The head of a glass lifter tilts on a 40 mm shaft that is fixed in the head and turns in the boom's two side plates. One of these parts seats the shaft in each of the head's own plates, which are 15.9 mm thick with their inner faces 234.1 mm from the middle; the boom's plates end at 225.1, and the cap on the shaft's end bears at 275. Allow 30 kN on each from pane, head and tilting links, and some side load that would otherwise let the head wander; 60 a year.

In the bare plate the shaft would bear on 40 × 15.9 mm, at 47 MPa, and so short a seat would hardly keep it square. A boss 49.4 mm long brings that down to 15 MPa.

Its ends come from the neighbours. The outer face lies at 275 mm, where the cap bears. The inner one stops 0.5 mm from the boom's plate, so the two bosses also locate the head sideways, with 1 mm of play in all.

It is a plain ring, 62 mm outside, turned from S355 bar because it has to be welded into a structural plate. The wall of 11 mm leaves enough steel for a weld round it. Welding pulls the bore out of line, so it is turned 0.6 mm small and bored to 40 mm with its partner afterwards. The outer edges have 1 mm chamfers, and one end of the bore has a lead-in for the shaft.

The model, in build123d:

```python
"""Tilt boss. z = 0 is its inner end, 225.6 mm from the head's middle; z runs outward along the shaft."""

import math
from build123d import *

T16 = 15.88
ROD_D = 40
HEAD_HALF = 250
LINK_GAP = 9
CRESCENT_IN = HEAD_HALF - T16
SHIFT_OUT = CRESCENT_IN - LINK_GAP


def rim(corners, closed=True):
    """Lines and arcs through the corners (x, y) or (x, y, radius)."""
    points, turns = [Vector(*c[:2]) for c in corners], []
    for k, (corner, here) in enumerate(zip(corners, points)):
        if len(corner) < 3 or not corner[2]:
            turns.append((here, None, here))
            continue
        back, on = (points[k - 1] - here).normalized(), (points[(k + 1) % len(points)] - here).normalized()
        half = math.acos(back.dot(on)) / 2
        run = corner[2] / math.tan(half)
        turns.append((here + back * run, here + (back + on).normalized() * (corner[2] / math.sin(half) - corner[2]), here + on * run))
    edges = []
    for k, (start, middle, end) in enumerate(turns):
        if middle is not None:
            edges.append(Edge.make_three_point_arc(start, middle, end))
        following = turns[(k + 1) % len(turns)][0]
        if (closed or k < len(turns) - 1) and (following - end).length > 1e-6:
            edges.append(Edge.make_line(end, following))
    return Wire(edges)


class Outline(BaseSketchObject):
    """A polygon whose corners may carry a radius."""

    def __init__(self, *corners, mode=Mode.ADD):
        face = Face(rim(corners))
        super().__init__(face if face.normal_at().Z > 0 else -face, mode=mode)


BOSS_OUT = HEAD_HALF + 25
bore = ROD_D
outside = 62
length = BOSS_OUT - SHIFT_OUT - 0.5

seat, r = bore / 2, outside / 2
with BuildPart() as ring:
    with BuildSketch(Plane.XZ):
        Outline((seat, 0), (r - 1, 0), (r, 1), (r, length - 1), (r - 1, length), (seat + 0.5, length), (seat, length - 0.5))
    revolve(axis=Axis.Z)

result = ring.part
```
